This spring turns a starter's rope reel back after each pull.

- Room: a round well of 28 mm radius, with a turning hub of 10.5 mm radius in its middle. Height between bed and lid is 5.4 mm.
- Fixed end: a 1.75 mm nose at 28.9 mm radius, in a 4.4 mm slot.
- Moving end: a like nose in the hub, at 9.55 mm radius.
- Torque at rest: at least 0.07 N m, after 3.25 turns of winding in the well.
- A full pull adds 4.8 turns. The spring must not go solid.
- 5,000 pulls, greased, with dust about.
- 50,000 a year.

Eight turns of working travel in a 5.4 mm high room call for a flat spiral. Hard spring-steel strip, 0.35 × 5 mm and about 2.2 m long, gives E·b·t³/(12·L) = 1.67 N mm a radian, or 10.5 a turn.

It is coiled so that it stands 8 turns from free at rest, which gives 84 N mm. The full pull raises that to 134 N mm and the stress to 6 × 134 / (5 × 0.35²) = 1,310 MPa.

The strip fills little more than a third of the well's area. It has 18 turns at rest and 22.8 at full pull, and would be solid on the hub at about 24.

Both ends are annealed and turned right back round a 1.2 mm radius, so they hook over the noses without cracking. The spring is then stress relieved and blackened.

CAD program (CadQuery, mm):

```python
"""Rewind spring."""

import cadquery as cq

WELL_R = 28
HUB_R = 10.5
STRIP_T = 0.35
STRIP_W = 5
SPIRAL_TURNS = 18
SPIRAL_R, SPIRAL_INNER_R, SPIRAL_CROWD = WELL_R - 0.3, HUB_R + 0.25, 0.12  # the turns crowd toward the well's wall
SPIRAL_STEPS = [k / (2 * SPIRAL_TURNS - 1) for k in range(2 * SPIRAL_TURNS)] + [1]  # the last half turn lies on the hub
HALF_TURN_ENDS = [SPIRAL_R - (SPIRAL_R - SPIRAL_INNER_R) * u * (1 - SPIRAL_CROWD * (1 - u**4)) for u in SPIRAL_STEPS]
HALF_TURN_RADII = [(a + b) / 2 for a, b in zip(HALF_TURN_ENDS, HALF_TURN_ENDS[1:])]
HOOK_R = 1.2
HOOK_LEG = 1.5

path = (
    cq.Workplane("XY")
    .moveTo(SPIRAL_R + 2 * HOOK_R, HOOK_LEG)
    .lineTo(SPIRAL_R + 2 * HOOK_R, 0)
    .threePointArc((SPIRAL_R + HOOK_R, -HOOK_R), (SPIRAL_R, 0))
)
x, side = SPIRAL_R, 1
for radius in [*HALF_TURN_RADII, HOOK_R]:
    end = x - 2 * side * radius
    path = path.threePointArc(((x + end) / 2, side * radius), (end, 0))
    x, side = end, -side
path = path.lineTo(x, -HOOK_LEG).wire()

spring = (
    cq.Workplane("XZ", origin=(SPIRAL_R + 2 * HOOK_R, HOOK_LEG, 0))
    .rect(STRIP_T, STRIP_W, centered=(True, False))
    .sweep(path, transition="transformed")
)

result = spring
```
